Five thin silicone wires pass through the hollow motor shaft of a robot's wrist. The shaft spins round them at up to 3,030 rpm, and they twist by a full turn each way. Please design what keeps the two apart.

Measured from the floor of its seat in the output flange: the seat is a 13.5 mm bore, 4.2 mm deep, and the part will be bonded there. The floor has a 12 mm hole for the wires. The shaft, bored 15.5 mm, runs from 4.7 to 82.9 mm. Beyond it is a circuit board with a 16 mm hole, its far face at 88.2 mm; the wires must not rub on its edge. Nothing else supports the part. Three go into each arm, 15,000 a year.

It has to insulate, slide easily against silicone and stay clear of a spinning bore, so a plain nylon tube does the job. PA6 is extruded at 14 × 1 mm, cut, and only the ends are turned.

The 14 mm outside leaves 0.75 mm all round inside the shaft, room for a slight bow in a tube held at one end. The 1 mm wall keeps a 12 mm bore, level with the hole in the seat's floor, so the wires meet no step.

The foot is turned down to 13.46 mm over 7.1 mm, which leaves 0.02 mm a side for the adhesive and fits the seat whatever the extruded diameter does. In a seat only 4.2 mm deep, that play lets the tube lean by 0.04 in 4.2, nearly 0.8 mm at the shaft's far end, where it would touch. So a jig must hold the far end central to the flange, within 0.2 mm, until the adhesive has set. The length of 88.7 mm carries the far end 0.5 mm past the board. The inner edge there is rounded to 0.6 mm, because the twisting wires lean on it.

The model, in CadQuery:

```python
"""Small guard tube. Its foot, on the floor of the seat, lies at z = -60.6, and z runs toward the circuit board."""

import cadquery as cq

PILOT = 2
PLATE_THICK = 6
SPACER = 14
BOARD_THICK = 1.6
GUARD_WALL = 1
GUARD_STEP = 0.25
GUARD_FOOT = 1.4

out = 62
gear_long = 29
flange, partition = 6.5, 5
stack, winding = 14, 4.5
guard = 14

# levels along z, from the output upward
gear_face = -out + flange
front_bearing = gear_face + PILOT
gear_seat = gear_face + gear_long
floor = gear_seat + partition
stack_low = floor + 1.5 + winding
stack_high = stack_low + stack
shelf = stack_high + winding + 3
deck = shelf + PLATE_THICK
board = deck + SPACER

r, spigot, low, high = guard / 2, guard / 2 - GUARD_STEP - 0.02, GUARD_FOOT - out, board + BOARD_THICK + 0.5
bore_r = r - GUARD_WALL

# A half section (radius, z), revolved about z.
result = (
    cq.Workplane("XZ")
    .moveTo(bore_r + 0.2, low)
    .lineTo(spigot - 0.3, low)
    .lineTo(spigot, low + 0.3)
    .lineTo(spigot, front_bearing)
    .lineTo(r, front_bearing + 0.5)
    .lineTo(r, high - 0.3)
    .lineTo(r - 0.3, high)
    .lineTo(bore_r + 0.6, high)
    .tangentArcPoint((bore_r, high - 0.6), relative=False)
    .lineTo(bore_r, low + 0.2)
    .close()
    .revolve(360, (0, 0, 0), (0, 1, 0))
)
```
